- Encloses the rear of the last motor in a collaborative robot's wrist, close to people's hands and heads.
- Datum: where the motor's axis crosses the wrist axis. h runs along the motor's axis away from the tool; y runs toward the forearm.
- The cast housing ends in a slanted flat mouth, from h = 70 at y = 76 down to h = −46 at y = −59. Its outline is an oval of about 180 × 125 mm, and its opening is Ø95 about the motor's axis.
- Three M3 threads, square to the mouth: one at y = −54, h = −42, and two at y = −11, h = −4, 55 mm to either side.
- Inside, an Ø80 circuit board faces the cap at h = 39. A cable clip on it reaches h = 81, within 37 mm of the axis. Cables pass the board's rim, out to 46 mm from the axis.
- Foam seal: 1.5 mm free, 1.0 mm fitted. IP67, 10 kPa.
- Quantity: 300 a year.

The clip sets the height, and the cables round the board the width. A dome of Ø103 with a 4.5 mm wall leaves Ø94 inside, 1 mm clear of the cables, and its top at h = 91 clears the clip.

The slanted mouth makes one side far longer than the other. I sand-cast the cap in A356, lying on its side round a core, so its cylinder needs no draft along the axis. Only the rim, the screw seats and the holes are machined.

The housing is wider than the dome. A 4 mm upright rim follows its outline, and a bevel then leads in to the cylinder. The two side screws' heads sink into that bevel, save for their outer edges; the low one stands up to 3 mm proud. All three must be button heads, 1.65 mm high, since they may touch people. The top edge has a 9 mm radius for the same reason. The rim's outer edge has one of 2 mm all round: at the high end it stands 4 mm above the housing, and would be a bare corner of 64°. There the radius takes up 3.2 mm of the upright face, and leaves 0.8 mm.

Water presses the cap on, so M3 screws are enough. The mouth's high end has none, and its seal needs a test. Ø5.5 stops, 1 mm proud, fix the foam's squeeze at a third. M3 × 10 screws reach 6 mm into the housing.

The model, in build123d:

```python
"""Wrist cap.

The solid stands on the mouth's plane: its origin is at y = 1.5, h = 6 of the brief, z is square to the mouth and away from the housing, and y runs toward the mouth's low end.
HAND_ROWS, CAP_TOP and the cover's start and end are measured from the brief's datum, with z = -h.
"""

import math
from collections import namedtuple
from functools import cache
from build123d import *

WRIST_OFFSET = 160
SEAM_5 = -71
SEAM_6 = 88
HAND_SEAM = WRIST_OFFSET + SEAM_5 - 1
HAND_ROWS = (
    (HAND_SEAM, 70, HAND_SEAM, -70, 70, 50, 0, 0),
    (80, 70, 72, -70, 70, 50, 0, 0),
    (70, 70, 20, -69, 66, 50, 0, 0),
    (62, 71, -58, -66, 63, 50, 6, 6),
    (58, 74, -61, 0, 61, 50, 2, 2),
    (57, 80, -58, 64, 57, 50, 0, 0),
    (57, SEAM_6, -57, SEAM_6, 57, 50, 0, 0),
)
COVER_WALL = 4.5
GASKET = 1
Cover = namedtuple("Cover", "rows start end lip screw length seat spots land lug", defaults=(0, None))
WRIST_CAP = Cover(HAND_ROWS, (62, -58), (-59, 46), 0, 3, 10, 4, ((0, 73), (55, 16)))
CAP_D, CAP_TOP, CAP_CROWN, CAP_EDGE, CAP_BEVEL, CAP_RIM_EDGE = 103, -91, 4, 9, 14, 2
PITCH = {3: 0.5, 4: 0.7, 5: 0.8, 6: 1, 8: 1.25, 10: 1.5, 12: 1.75}
CLEARANCE = {3: 3.4, 4: 4.5, 5: 5.5, 6: 6.6, 8: 9, 10: 11, 12: 13.5}
HEAD = {3: 5.5, 4: 7, 5: 8.5, 6: 10, 8: 13, 10: 16, 12: 18}
COUNTERBORE = {3: 6.5, 4: 8, 5: 10, 6: 11, 8: 15, 10: 18, 12: 20}
LEAD_IN = 0.5
Holes = namedtuple("Holes", "what plane spots kind d depth sink point fine", defaults=(0, 140, 0))
Bore = namedtuple("Bore", "what plane steps")


def polar(radius, angle):
    return radius * math.cos(math.radians(angle)), radius * math.sin(math.radians(angle))


def front(z, plane=Plane.XY):
    return plane.offset(z)


def chamfered(profile):
    """The corners (diameter, z) of a turned profile, in which a third number asks for a chamfer."""
    corners = []
    for before, corner, after in zip(profile[-1:] + profile[:-1], profile, profile[1:] + profile[:1]):
        for d, z, *_ in (before, after) if len(corner) > 2 else ():
            share = corner[2] / math.hypot((d - corner[0]) / 2, z - corner[1])
            corners.append((corner[0] + (d - corner[0]) * share, corner[1] + (z - corner[1]) * share))
        if len(corner) == 2:
            corners.append(corner)
    return corners


def half_section(profile):
    return Face(Wire.make_polygon([(d / 2, 0, z) for d, z in chamfered(profile)]))


def round_body(profile, plane=Plane.XY):
    return plane.location * Solid.revolve(half_section(profile), 360, Axis.Z)


def ring_profile(outside, bore, z0, z1, *chamfer):
    return [(d, z, *chamfer) for d, z in ((bore, z0), (outside, z0), (outside, z1), (bore, z1))]


def pitch_of(holes):
    return holes.fine or PITCH.get(holes.d, 0)


def drilled_depth(holes):
    """How deep the drill's full diameter goes."""
    return holes.depth + {"tap": 2.5 * pitch_of(holes), "ream": 0.5}.get(holes.kind, 0)


def drilled_size(holes):
    return round(holes.d - {"tap": pitch_of(holes), "ream": 0.2}.get(holes.kind, 0) + 0.001, 1)


def hole_profile(holes):
    if holes.kind == "flat":
        return ring_profile(holes.d, 0, 0, holes.depth)
    d, core, deep = holes.d, drilled_size(holes), drilled_depth(holes)
    mouth = [(0, 1), (holes.sink + 2, 1), (d, (d - holes.sink) / 2)] if holes.sink else [(0, 1), (d, 1)]
    step = [(d, -holes.depth), (core, -holes.depth)] if deep > holes.depth else []
    return [*mouth, *step, (core, -deep), (0, -deep - core / 2 / math.tan(math.radians(holes.point / 2)))]


def places(holes, lift=0):
    return [holes.plane.location * Pos(x, y, lift) for x, y in holes.spots]


def bore_profile(bore):
    profile, top = [(0, 1)], 1
    for d, depth, fits in bore.steps:
        profile += [(d + 2 * LEAD_IN, top), (d + 2 * LEAD_IN, min(top, 0)), (d, min(top, 0) - LEAD_IN)][top < 0:] if fits else [(d, top)]
        profile.append((d, top := -depth))
    return [*profile, (0, top)]


def cut(*features):
    """Takes holes and bores out of the part that is being built."""
    tools = []
    for feature in features:
        if isinstance(feature, Bore):
            tools.append(round_body(bore_profile(feature), feature.plane))
        else:
            tool = round_body(hole_profile(feature))
            tools += [at * tool for at in places(feature)]
    if tools:
        add(tools, mode=Mode.SUBTRACT)


HALF = 12  # spans in each half of a section


def faired(rows):
    """Sections along the cubic spline that the rows guide, from the first row to the last."""
    steps = [math.sqrt(math.dist(a[:2], b[:2]) + 2 * math.dist(a[2:4], b[2:4])) for a, b in zip(rows, rows[1:])]
    knots = [0] * 4 + [sum(steps[:k]) / sum(steps) for k in range(2, len(rows) - 2)] + [1] * 4
    count, sections = 2 * len(rows) + 6, []
    for t in (i / (count - 1) for i in range(count)):
        k = min(max(j for j, knot in enumerate(knots) if knot <= t), len(rows) - 1)
        near = list(rows[k - 3:k + 1])
        for level in (1, 2, 3):
            for j in range(3, level - 1, -1):
                share = (t - knots[j + k - 3]) / (knots[j + k + 1 - level] - knots[j + k - 3])
                near[j] = [u + (v - u) * share for u, v in zip(near[j - 1], near[j])]
        sections.append(near[3])
    return sections


def section_points(row):
    y0, z0, y1, z1, half, widest, inner_full, outer_full = row
    inner, outer, points = Vector(0, y0, z0), Vector(0, y1, z1), []
    for k in range(2 * HALF):
        c, s = polar(1, 180 * k / HALF)
        swell = 1 + (inner_full * (1 + c) + outer_full * (1 - c)) / 200 * (2 * s * c) ** 2
        points.append(inner + (outer - inner) * (0.5 - 0.5 * c * swell + (widest / 100 - 0.5) * s * s) + Vector(half * s * swell, 0, 0))
    return points


def inset(ring, by, slopes=None):
    """A flat ring of points drawn in by that much; further where the surface through it slopes."""
    middle, normal = (ring[0] + ring[HALF]) / 2, (ring[HALF] - ring[0]).cross(Vector(1, 0, 0))
    moved = []
    for k, point in enumerate(ring):
        along = ring[(k + 1) % len(ring)] - ring[k - 1]
        inward = along.cross(normal).normalized()
        lean = max(abs(inward.dot(along.cross(slopes[k]).normalized())), 0.6) if slopes else 1
        moved.append(point + inward * math.copysign(by / lean, inward.dot(middle - point)))
    return moved


def half_curves(ring):
    ends = [Vector((8 * ring[a].X - ring[b].X) / 6, 0, 0) for a, b in ((1, 2), (HALF - 1, HALF - 2))]
    return [Edge.make_spline([ring[way * k] for k in range(HALF + 1)], [ends[0] * way, ends[1] * -way], parameters=list(range(HALF + 1)), scale=False) for way in (1, -1)]


def through(rings):
    """The smooth solid through rings of points that are symmetric about x = 0."""
    sides = [Shell.make_loft([Wire([curve]) for curve in curves]).face() for curves in zip(*map(half_curves, rings))]
    rim = lambda ring: [min(side.edges(), key=lambda e: min((e.position_at(0.5) - p).length for p in ring[2:HALF - 1] + ring[HALF + 2:-1])) for side in sides]
    return Solid(Shell([*sides, Face(Wire(rim(rings[0]))), Face(Wire(rim(rings[-1])))]))


@cache
def skin(rows, wall=0):
    """The housing's outer body, or with a wall the room inside it."""
    rings = [section_points(row) for row in faired(rows)]
    if wall:
        runs = [[b - a for a, b in zip(rings[max(i - 1, 0)], rings[min(i + 1, len(rings) - 1)])] for i in range(len(rings))]
        rings = [inset(ring, wall, run) for ring, run in zip(rings, runs)]
    return through(rings)


def cover_plane(cover):
    (y0, z0), (y1, z1) = cover.start, cover.end
    return Plane((0, (y0 + y1) / 2, (z0 + z1) / 2), (1, 0, 0), (0, z0 - z1, y1 - y0))


def cover_spots(cover):
    return [(x, y) for x, y in cover.spots] + [(-x, y) for x, y in reversed(cover.spots) if x]


@cache
def cover_blank(cover, height=GASKET, wall=0):
    """What lies above that height over the cover's plane, in that plane's coordinates."""
    return skin(cover.rows, wall).transform_shape(cover_plane(cover).forward_transform).split(Plane.XY.offset(height), Keep.TOP)


@cache
def cover_outline(cover, height=GASKET):
    side = max(cover_blank(cover, height).faces().filter_by(Plane.XY)[0].edges(), key=lambda e: e.center().X)
    half = [Vector(p.X, p.Y) for p in side.positions([k / HALF for k in range(HALF + 1)])]
    half = half if half[0].Y > half[-1].Y else half[::-1]
    return half + [Vector(-p.X, p.Y) for p in half[-2:0:-1]]


def cap_ring(diameter, rise):
    """Where a cylinder about the motor's axis meets the mouth's plane, lifted along that axis."""
    plane, points = cover_plane(WRIST_CAP), []
    for point in map(plane.from_local_coords, cover_outline(WRIST_CAP)):
        x, y = polar(diameter / 2, math.degrees(math.atan2(point.Y, point.X)))
        points.append(plane.to_local_coords(Vector(x, y, plane.origin.Z - (y - plane.origin.Y) * plane.z_dir.Y / plane.z_dir.Z - rise)))
    return points


def cover_holes(cover):
    seat = front(cover.seat)
    return [Holes("screw seats", seat, cover_spots(cover), "flat", COUNTERBORE[cover.screw], 70 if cover.lip else 25),
            Holes("screw holes", seat, cover_spots(cover), "drill", CLEARANCE[cover.screw], cover.seat + 0.5)]


def add_stops(cover):
    with Locations(*cover_spots(cover)):
        Cylinder(HEAD[cover.screw] / 2, GASKET + 0.5, align=(Align.CENTER, Align.CENTER, Align.MIN))


CAP_AXIS = cover_plane(WRIST_CAP).location.inverse()


def cap_dome(wall=0):
    with BuildPart(mode=Mode.PRIVATE) as dome:
        with BuildSketch(Plane.XZ) as half:
            with BuildLine():
                top, radius = CAP_TOP + wall, CAP_D / 2 - wall
                TangentArc((0, top), (radius, top + CAP_CROWN), tangent=(1, 0))
                Polyline((radius, top + CAP_CROWN), (radius, 70), (0, 70), (0, top))
            make_face()
            fillet(half.vertices().group_by(Axis.X)[-1].sort_by(Axis.Y)[0], CAP_EDGE - wall)
        revolve()
    return CAP_AXIS * dome.part


def cap_body(stock=0):
    """A bevelled rim that follows the housing's slanted mouth, and the dome over the motor."""
    up = Vector(0, 0, -1).transform(cover_plane(WRIST_CAP).forward_transform, is_direction=True)
    foot = [p + Vector(0, 0, GASKET) for p in cover_outline(WRIST_CAP)]
    edge = [p + up * 4 for p in foot]
    with BuildPart(mode=Mode.PRIVATE) as cap:
        add(cap_dome())
        split(bisect_by=front(GASKET + 1), keep=Keep.TOP)
        add(through([[p - up * (stock / up.Z) for p in foot], edge]))
        add(through([edge, cap_ring(CAP_D - 2, CAP_BEVEL)]))
        # People may touch the rim's outer edge, which is acute at the high end
        fillet([e for e in cap.edges() if abs(e.center().Z - edge[0].Z) < 0.01], CAP_RIM_EDGE)
    return cap.part


def cap_hollow(below=0):
    with BuildPart(mode=Mode.PRIVATE) as hollow:
        add(cap_dome(COVER_WALL))
        split(bisect_by=front(-below), keep=Keep.TOP)
    return hollow.part


with BuildPart() as cap:
    add(cap_body())
    add(cap_hollow(), mode=Mode.SUBTRACT)
    add_stops(WRIST_CAP)
    cut(*cover_holes(WRIST_CAP))

result = cap.part
```
